- Outer end plate of a gimbal's pitch motor: the motor is bolted to it, and it passes the load to a cage plate.
- Positions are from the motor axis, x and z in the plane of the plate.
- Motor: Ø27.5, with M3 threads at (±9.5, 0) and (0, ±8).
- The shaft's end and a Ø6 clip turn with the camera and stand 1.7 out of the motor's face.
- The cage plate is 10 away on the motor's side, with Ø3.2 holes on a radius of 19 at 60°, 180° and 300° from +x.
- In a 5 g landing the overhung camera puts 0.36 N m of tipping on this part.
- It is the outermost part on that side and takes the knocks.
- 2,000 a year; weight and cost count.

The tipping load goes from four motor screws out to three standoffs, so a plain flat disc is enough. I rout it from 2 mm phenolic laminate.

The two standoffs at 60° and 300° are 33 mm apart in height. They turn 0.36 N m into about 11 N each, which is little for M3 threads in nylon.

The disc is Ø40, so it covers the Ø27.5 motor with about 6 mm to spare all round and takes a knock first. The standoff holes on the 19 mm radius would break through that edge. Three Ø7 ears, blended with 2 mm fillets, leave 1.9 mm of material round each hole.

The Ø9 centre hole lets the clip turn freely with 1.5 mm round it. Four Ø3.2 holes take the motor screws.

The model, in build123d:

```python
"""Pitch disc, drawn lying flat: y here is the brief's z, and the motor sits against the face at z = 0."""

import math
from build123d import *

PLATE = 2
M3_CLEAR = 3.2
STATOR_HOLES = [(9.5, 0), (-9.5, 0), (0, 8), (0, -8)]  # 16 x 19 M3 motor face
DISC_D = 40
EAR_D = 7
CLIP_HOLE = 9
PITCH_CAGE_RADIUS, PITCH_EARS = 19, (60, 180, 300)


def polar(radius, angle):
    return radius * math.cos(math.radians(angle)), radius * math.sin(math.radians(angle))


def cage_ring():
    """A motor disc with eared holes for the cage standoffs."""
    ears = [polar(PITCH_CAGE_RADIUS, a) for a in PITCH_EARS]
    with BuildSketch() as ring:
        Circle(DISC_D / 2)
        with Locations(ears):
            Circle(EAR_D / 2)
        fillet([v for v in ring.vertices() if abs(Vector(v).length - DISC_D / 2) < 1e-4
                and any(abs((Vector(v) - Vector(e)).length - EAR_D / 2) < 1e-4 for e in ears)], 2)
        with Locations(ears):
            Circle(M3_CLEAR / 2, mode=Mode.SUBTRACT)
    return ring.sketch


ring = cage_ring()
with BuildPart() as disc:
    extrude(ring, amount=PLATE)
    Hole(CLIP_HOLE / 2)
    with Locations(STATOR_HOLES):
        Hole(M3_CLEAR / 2)

result = disc.part
```
